Design the front half of a robot vacuum's outer wall, which must give by 4 mm when the 2.3 kg robot meets furniture at 0.28 m/s. Datum: the floor under the body's centre, z up, driving toward -y. The outside continues the rear housing: radius 160 at z 77.7, widening by 1.5° down to z 29.5, under a rim with its top at z 80; the housing's wall begins at y 5.5. The fixed deck has radius 140 at z 74 to 76.5. Two flanged sleeves of 6 mm hang under it at (±48, -122), z 67.3 to 69.7, and tongues under the ends, at y -9, have their tops at z 74. Five infrared sensors 34 mm wide, at 0, ±33 and ±66° and z 54 to 63, look out through a separate window 1.65 mm thick, z 43.9 to 64.9. A rubber strip covers z 33 to 40. A lower band is screwed on from below at radius 153.4, at ±12, ±48 and ±82°. Yearly need: 100,000.

This wall must slide, carry a window and a strip, and match a painted housing, so it is one ABS moulding, painted. The wall is 2.8 mm thick because the window's recess takes 1.7 of it and leaves 1.1; the strip's recess is 1 deep.

An inward flange at z 74 rests on the tongues and begins at radius 144. It meets the deck after exactly 4 mm, so the deck takes the knock. Two arms reach in to the sleeves with slots 6.4 wide and 11 long. The sleeve stops the slot's rear end when the bumper is out, and 1 mm stays free at the other end when it is pressed. Two ribs run from each arm up under the rim.

The sensor ports face straight ahead at 0 and ±33° and straight sideways at ±66°, so three slides draw them together with the recesses. Six bosses of 4.6 mm take the band's 2.2 mm screws.

CAD program (CadQuery, mm):

```python
"""Bumper shell."""

import math
import cadquery as cq


def sin(degrees):
    return math.sin(math.radians(degrees))


def cos(degrees):
    return math.cos(math.radians(degrees))


def tan(degrees):
    return math.tan(math.radians(degrees))


WALL = 2
DRAFT = 0.6
LEAD = 0.3
SHUT_OFF = 4
SMALL_BOSS = 4.6
SMALL_PILOT = 1.75
BODY_R, HEIGHT, BEVEL_Z, LEAN = 160, 80, 77.7, 1.5
RIM_FOOT_R, RIM_INNER_R, RIM_OUTER_R = 150.6, 151.5, 155
DECK_Z = 74
DECK_TOP = 76.5
SEAM_Z = 29.5
BUMPER_END = -1
BUMPER_WALL, BUMPER_TRAVEL, FLANGE_R = 2.8, 4, 144
WINDOW_Z0, WINDOW_Z1, WINDOW_END, WINDOW_T = 43.7, 65, -17.5, 1.7
STRIP_Z0 = 33
STRIP_Z1 = 40
STRIP_END = -17.5
STRIP_SUNK = 1
RETAINER_ANGLES, RETAINER_R, RETAINER_TOP = (-82, -48, -12, 12, 48, 82), 153.4, 65
ARM_X, ARM_Y, ARM_Z = 48, -122, 67.5  # slotted arms
ARM_FOOT_R = FLANGE_R - 0.1 - (DECK_Z - ARM_Z - WALL) * tan(SHUT_OFF)
SLEEVE_D = 6
EYE_ANGLES = (-66, -33, 0, 33, 66)
EYE_Z = 54.2
EYE_SIZE = (34, 17)


def rounded(w, h, r):
    """A centred rectangle, with round corners if r is not 0."""
    outline = cq.Sketch().rect(w, h)
    return outline.vertices().fillet(r).reset() if r else outline


def block(x0, x1, y0, y1, z0, z1, r=0):
    """A pad or pocket with these sides at z0; it narrows on the way to z1."""
    plane = cq.Plane(
        origin=((x0 + x1) / 2, (y0 + y1) / 2, z0),
        xDir=(1, 0, 0),
        normal=(0, 0, math.copysign(1, z1 - z0)),
    )
    return (
        cq.Workplane(plane)
        .placeSketch(rounded(abs(x1 - x0), abs(y1 - y0), r))
        .extrude(abs(z1 - z0), taper=DRAFT)
    )


def turned(points):
    """Revolves a section of (radius, z) points about Z."""
    return cq.Workplane("XZ").polyline(points).close().revolve(360, (0, 0, 0), (0, 1, 0))


def boss(d, root, tip, lead=LEAD):
    """A round boss, d across at its tip, where it has a lead-in."""
    back = math.copysign(lead, tip - root)
    end = [(d / 2, tip - back), (d / 2 - lead, tip)]
    return turned([(0, root), (d / 2 + abs(tip - back - root) * tan(DRAFT), root), *end, (0, tip)])


def bore(d, mouth, floor, lead=LEAD):
    """A cored hole, d across behind the lead-in at its mouth."""
    start = [(d / 2 + lead, mouth), (d / 2, mouth + math.copysign(lead, floor - mouth))]
    return turned([(0, mouth), *start, (d / 2 - abs(floor - mouth) * tan(DRAFT), floor), (0, floor)])


def round_front(radius, angles):
    """Places on the front arc."""
    return [(radius * sin(a), -radius * cos(a), 0) for a in angles]


def wall_r(z):
    return BODY_R + (BEVEL_Z - z) * tan(LEAN)


def rim_top():
    """The section of groove, rim, bevel and wall, from the inside out and down."""
    return [(RIM_FOOT_R, DECK_TOP), (RIM_INNER_R, HEIGHT), (RIM_OUTER_R, HEIGHT), (BODY_R, BEVEL_Z), (wall_r(SEAM_Z), SEAM_Z)]


def rim_under(wall):
    """The same from below, from the wall's foot up and inward."""
    return [(wall_r(SEAM_Z) - wall, SEAM_Z), (wall_r(DECK_TOP) - wall, DECK_TOP), (RIM_OUTER_R - 0.4, HEIGHT - WALL), (RIM_INNER_R + 1.6, HEIGHT - WALL), (RIM_FOOT_R + 1.6, DECK_Z)]


def band(z0, z1, end, corner, sunk, proud):
    """A layer of the bumper's face that ends with round corners at y = end."""
    layer = turned([(wall_r(z) + out, z) for z, out in ((z0 - 1, -sunk), (z0 - 1, proud), (z1 + 1, proud), (z1 + 1, -sunk))])
    side = cq.Workplane("YZ", origin=(0, end - BODY_R, (z0 + z1) / 2))
    if corner:
        side = side.placeSketch(rounded(2 * BODY_R, z1 - z0, corner))
    else:
        side = side.slot2D(2 * BODY_R, z1 - z0)
    return layer.intersect(side.extrude(BODY_R + 10, both=True))


def arm_layer(*under):
    """The bumper's arm down to an underside of (radius, z) points."""
    layer = turned([*under, (FLANGE_R - 0.1, DECK_TOP), (FLANGE_R - 0.1, DECK_Z), (ARM_FOOT_R, ARM_Z + WALL), (115, ARM_Z + WALL)])
    return layer.intersect(block(ARM_X - 7.2, ARM_X + 7.2, -160, ARM_Y + 6, DECK_TOP, ARM_Z - 5, 1))


def bumper_arm():
    slot = BUMPER_TRAVEL + 1  # a knock ends on the deck, not on the sleeves
    slot_cut = (
        cq.Workplane("XY", origin=(ARM_X, ARM_Y - slot / 2, ARM_Z))
        .slot2D(SLEEVE_D + slot, SLEEVE_D + 0.4, 90)
        .extrude(WALL)
    )
    return (
        arm_layer((115, ARM_Z - 5), (FLANGE_R + 2.5, ARM_Z - 5), (RIM_INNER_R + 1, DECK_Z + 0.5), (RIM_FOOT_R, DECK_TOP))
        .cut(block(ARM_X - 5.5, ARM_X + 5.5, -170, ARM_Y + 10, ARM_Z - 5, HEIGHT))  # leaves two ribs that run up under the rim
        .union(arm_layer((115, ARM_Z), (FLANGE_R + 2.4, ARM_Z), (FLANGE_R + 2.5, DECK_TOP)))
        .cut(slot_cut)
    )


part = (
    turned([(FLANGE_R, DECK_Z), (FLANGE_R, DECK_TOP), *rim_top(), *rim_under(BUMPER_WALL)])
    .intersect(block(-200, 200, -200, BUMPER_END, SEAM_Z, HEIGHT + 1))
    .cut(band(WINDOW_Z0, WINDOW_Z1, WINDOW_END, 0, WINDOW_T, 1))
    .cut(band(STRIP_Z0, STRIP_Z1, STRIP_END, 0.8, STRIP_SUNK, 1))
)

# ports for the infrared sensors
port = cq.Workplane("XY", origin=(0, 0, EYE_Z - 2)).box(
    EYE_SIZE[0], 44, WINDOW_Z1 - EYE_Z, centered=(True, True, False)
)
for angle, place in zip(EYE_ANGLES, round_front(BODY_R, EYE_ANGLES)):
    part = part.cut(port.rotate((0, 0, 0), (0, 0, 1), 90 * round(angle / 90)).translate(place))

arm = bumper_arm()
part = part.union(arm).union(arm.mirror("YZ"))

retainer = boss(SMALL_BOSS, HEIGHT - WALL + 0.3, RETAINER_TOP)
pilot = bore(SMALL_PILOT, RETAINER_TOP, DECK_TOP)
for place in round_front(RETAINER_R, RETAINER_ANGLES):
    part = part.union(retainer.translate(place)).cut(pilot.translate(place))

result = part
```
